A plasma torch hangs beside the moving tube of a lifter, and one part has to grip the tube and carry the torch. The tube is polished steel, 22.2 mm in diameter. The torch's barrel is 28 mm, parallel to it, with its axis 77 mm in front. A separate saddle closes on the barrel from the front with two M5 screws, 20 mm to each side of the torch's axis. At the top of the stroke only 26 mm of tube is left below the lifter. Torch and lead weigh 3 kg, and the torch may be knocked sideways with 50 N. The operator resets the torch's height for large pipe, but the grip on the tube stays as set. Heat and spatter come from below. We need 60 a year.

The two axes must be parallel, so the tube's bore and the torch's seat are milled in one holding, in a block sawn from 50.8 x 22.2 mm bar of 6061. The 22.2 mm height fits in the 26 mm that remains under the lifter.

The tube's bore has 0.02 mm of play and opens through a 2 mm slit to the rear end. One M5 cross screw, 21 mm behind the axis, closes it. At about 4 kN that holds roughly 0.15 x 2 x 4,000 x 0.011 = 13 N m, while 50 N on the torch twists with 50 x 0.077 = 3.9 N m.

The front end is cut back 1 mm short of the torch's axis, so it holds just under half of the barrel. With the saddle cut back the same way a 2 mm gap remains, and the screws always grip. Their threads are 12 mm deep, so the torch is reset by loosening two screws from the front, without touching the tube's grip. The 52 mm between the bores stays solid.

The part in CadQuery (millimetres):

```python
"""Torch clamp."""

import cadquery as cq

SIDES = (-1, 1)
BAR_22 = 22.225
BAR_51 = 50.8
PITCH = {3: 0.5, 4: 0.7, 5: 0.8, 6: 1, 8: 1.25, 10: 1.5, 12: 1.75, 16: 2}
CLEARANCE = {3: 3.4, 4: 4.5, 5: 5.5, 6: 6.6, 8: 9, 10: 11, 12: 13.5}
POINT = 0.3  # length of a 118 degree drill point, in diameters
TORCH_D = 28
TORCH_Y = -77
CLAMP_END = 30
CLAMP_SCREW_Y = 21
CLAMP_SLIT = 2
SADDLE_SCREW_X = 20
CLAMP_Y = (TORCH_Y + CLAMP_SLIT / 2, CLAMP_END)


def tapped(size, point, thread):
    """A blind tapped hole along +y, with threads of that depth."""
    d = round(size - PITCH[size], 1)
    depth = thread + 2.5 * PITCH[size]
    return (
        cq.Workplane("XY", origin=point)
        .polyline([
            (0, 0),
            (size / 2, 0),
            (size / 2, thread),
            (d / 2, thread),
            (d / 2, depth),
            (0, depth + POINT * d),
        ])
        .close()
        .revolve(360, (0, 0, 0), (0, 1, 0))
    )


QUILL_GRIP, TORCH_GRIP = BAR_22 + 0.02, TORCH_D + 0.02

# A length of bar with the quill's bore, the slit and its share of the torch's bore
clamp = (
    cq.Workplane("XY")
    .moveTo(0, sum(CLAMP_Y) / 2)
    .rect(BAR_51, CLAMP_Y[1] - CLAMP_Y[0])
    .extrude(BAR_22)
    .moveTo(0, TORCH_Y)
    .circle(TORCH_GRIP / 2)
    .cutBlind(BAR_22)
    .moveTo(0, 0)
    .circle(QUILL_GRIP / 2)
    .cutBlind(BAR_22)
    .moveTo(0, CLAMP_END / 2)
    .rect(CLAMP_SLIT, CLAMP_END)
    .cutBlind(BAR_22)
)

# Clamp screw: clearance on one side of the slit, threads on the other
screw_plane = cq.Workplane("YZ", origin=(0, CLAMP_SCREW_Y, BAR_22 / 2))
clamp = clamp.cut(screw_plane.circle(CLEARANCE[5] / 2).extrude(BAR_51 / 2))
clamp = clamp.cut(screw_plane.circle(5 / 2).extrude(-BAR_51 / 2))

# Saddle screws
for side in SIDES:
    clamp = clamp.cut(tapped(5, (side * SADDLE_SCREW_X, CLAMP_Y[0], BAR_22 / 2), 12))

result = clamp
```
